At the tip of each arm of a six-rotor drone, this part joins the motor to the arm and shelters the motor's speed controller.

Datum: the motor's upright axis where it crosses the arm's level axis.
- Arm: a carbon tube, 35 mm outside and 33 inside, ending 46.5 mm short of the motor axis. A 3.1 mm hole in its underside, 51 mm from the motor axis, fixes the angle. Three leads come out of it.
- Motor: base 80 mm across, with four M4 threads on a 35 mm circle and a 22 mm spigot 1.5 mm deep. Phase leads come down 24 to 36 mm from its axis.
- Controller: 44 x 26 x 11 mm, fixed on a flat cover that closes this part from below. It must stay reachable.
- Loads: 45 N up, 1.5 N m about the motor axis, 10 N sideways.
- The tube must not be scored or crushed.
- Rain and spray; 600 a year.

Motor seat, tube bore and locating hole must be true to each other, or the rotor tilts. I mill all of them in one piece of 6061.

The pod is a teardrop with a 34 mm nose radius, open below for the controller. Its side walls are 1.2 mm and its deck 2 mm. The deck lies 14 mm above the arm's axis and has the motor's pilot hole, four screw holes and a slot for the phase leads.

The tube enters a clamp, 39.5 mm outside and bored 35.1 mm. Two M3 screws close a 1.2 mm slit under it. A stiff pod would hold the clamp open, so a cut across its lower half frees the last 20 mm as jaws. They bend round the tube evenly and don't pinch it.

A third M3 screw enters the tube's hole from below. It fixes the angle, and the arm can't slide out if the clamp slackens.

Three tapped bosses take the cover. The part is anodised; the bore keeps its coat, which insulates it from the carbon.

CAD program (CadQuery, mm):

```python
"""Motor mount. A slit along the tube and a cut across it free the clamp's jaws from the pod."""

import math
import cadquery as cq


def sin(a):
    return math.sin(math.radians(a))


def cos(a):
    return math.cos(math.radians(a))


def tan(a):
    return math.tan(math.radians(a))


def polar(r, a):
    return r * cos(a), r * sin(a)


M3_CLEAR = 3.4
M4_CLEAR = 4.5
TAP_RUN = 2
MOTOR_R = 800
TUBE_LENGTH = 523
TUBE_FIT = 35.1
SLEEVE_R = 225
INSERT_LIP = 5
TUBE_R = SLEEVE_R + INSERT_LIP + 0.5
POD_R, POD_X, POD_SHOULDER, POD_Z, DECK_Z = 34, -44, 22, -20, 14
POD_WALL, DECK_T, POD_FILLET, POD_END_WALL = 1.2, 2, 5.5, 2
CLAMP_D, CLAMP_X = 39.5, -82
TUBE_END = TUBE_R + TUBE_LENGTH - MOTOR_R
LUG_W, LUG_Z, LUG_X, CLAMP_SCREW_XS, CLAMP_SCREW_Z = 14, -28.5, -62, (-77.5, -67), -24.7
SLIT, SLIT_SAW, SLIT_Z, SLIT_X, RELIEF_Z, LOCATOR_X, LOCATOR_Z = 1.2, 32, -33, -65.5, -4, -51, -21.5
COVER_LOBE = 3.5
COVER_THREAD = 7
NOSE_BOSS, COVER_HOLES = (POD_R + 1.5, 0), [(-24, 24.4), (-24, -24.4)]
GROMMET_D, LEAD_SLOT_Y, LEAD_SLOT = 16, 28.1, (14, 6)
BASE_PILOT = (22, 1.5)
MOTOR_HOLES = [polar(17.5, 45 + 90 * k) for k in range(4)]  # four M4 on a 35 circle


def pod_outline(inset=0.0, end=POD_X):
    """The teardrop plan of the pod, from end to its round nose."""
    touch = math.degrees(math.atan2(POD_SHOULDER, POD_X) - math.acos(POD_R / math.hypot(POD_X, POD_SHOULDER)))
    x, y = polar(POD_R - inset, touch)
    half = y - (x - end) * tan(touch - 90)
    return (
        cq.Workplane("XY", origin=(0, 0, POD_Z))
        .moveTo(x, -y)
        .threePointArc((POD_R - inset, 0), (x, y))
        .lineTo(end, half)
        .lineTo(end, -half)
        .close()
    )


def pod_body():
    """The pod's outside, with the boss on its nose that takes a cover screw."""
    height = DECK_Z - POD_Z
    boss = cq.Workplane("XY", origin=(0, 0, POD_Z)).center(*NOSE_BOSS).circle(COVER_LOBE).extrude(height)
    return (
        pod_outline()
        .extrude(height)
        .union(boss)
        .edges("|Z")
        .filter(lambda e: POD_R - COVER_LOBE < e.Center().x < POD_R)
        .fillet(POD_FILLET)
    )


def pod_pocket():
    """The pod's inside, which leaves lobes in the walls for the cover screws."""
    height = DECK_Z - DECK_T - POD_Z
    lobes = cq.Workplane("XY", origin=(0, 0, POD_Z)).pushPoints(COVER_HOLES).circle(COVER_LOBE).extrude(height)
    return (
        pod_outline(POD_WALL, POD_X + POD_END_WALL)
        .extrude(height)
        .cut(lobes)
        .edges("|Z")
        .filter(lambda e: e.Center().x < COVER_HOLES[0][0] + 3)
        .fillet(POD_FILLET)
    )


def clamp_body():
    """The clamp: a ring round the tube with its lug below."""
    length = POD_X - CLAMP_X
    lug = cq.Workplane("YZ", origin=(CLAMP_X, 0, 0)).center(0, LUG_Z / 2).rect(LUG_W, -LUG_Z).extrude(length)
    return (
        cq.Workplane("YZ", origin=(CLAMP_X, 0, 0))
        .circle(CLAMP_D / 2)
        .extrude(length)
        .union(lug)
        .edges("|X")
        .filter(lambda e: LUG_Z + 1 < e.Center().z < -1)
        .fillet(POD_FILLET)
        .edges("|X and <Z")
        .fillet(0.5)
    )


mount = clamp_body()
for length, top in ((POD_R, LOCATOR_Z), (SLIT, RELIEF_Z)):
    mount = mount.cut(
        cq.Workplane("XY")
        .box(length, 2 * POD_R, POD_R, centered=(False, True, False))
        .translate((LUG_X, 0, top - POD_R))
    )
mount = mount.union(pod_body()).cut(pod_pocket())

bore = (
    cq.Workplane("XZ")
    .polyline([(CLAMP_X, 0), (POD_X + 5, 0), (POD_X + 5, GROMMET_D / 2), (TUBE_END, GROMMET_D / 2), (TUBE_END, TUBE_FIT / 2),
               (CLAMP_X + 0.5, TUBE_FIT / 2), (CLAMP_X, TUBE_FIT / 2 + 0.5)])
    .close()
    .revolve(360, (0, 0, 0), (1, 0, 0))
)
mount = mount.cut(bore)

deck = cq.Workplane("XY", origin=(0, 0, DECK_Z))
mount = (
    mount
    .cut(deck.circle(BASE_PILOT[0] / 2).extrude(-DECK_T))
    .cut(deck.pushPoints(MOTOR_HOLES).circle(M4_CLEAR / 2).extrude(-DECK_T))
    .cut(deck.pushPoints([(0, LEAD_SLOT_Y)]).slot2D(*LEAD_SLOT).extrude(-DECK_T))
)

for at in [(x, y, POD_Z) for x, y in (NOSE_BOSS, *COVER_HOLES)] + [(LOCATOR_X, 0, LOCATOR_Z)]:
    start = cq.Workplane("XY", origin=at)
    mount = mount.cut(start.circle(3 / 2).extrude(COVER_THREAD))
    mount = mount.cut(start.circle(2.5 / 2).extrude(COVER_THREAD + TAP_RUN))

slit = (
    cq.Workplane("XZ", origin=(CLAMP_X, 0, SLIT_Z))
    .slot2D(2 * (SLIT_X - CLAMP_X) + SLIT_SAW, SLIT_SAW)
    .extrude(SLIT / 2, both=True)
)
mount = mount.cut(slit)

for x in CLAMP_SCREW_XS:
    screw = cq.Workplane("XZ", origin=(x, 0, CLAMP_SCREW_Z))
    mount = mount.cut(screw.circle(3 / 2).extrude(LUG_W / 2, both=True))
    mount = mount.cut(screw.circle(M3_CLEAR / 2).extrude(LUG_W))

result = mount
```
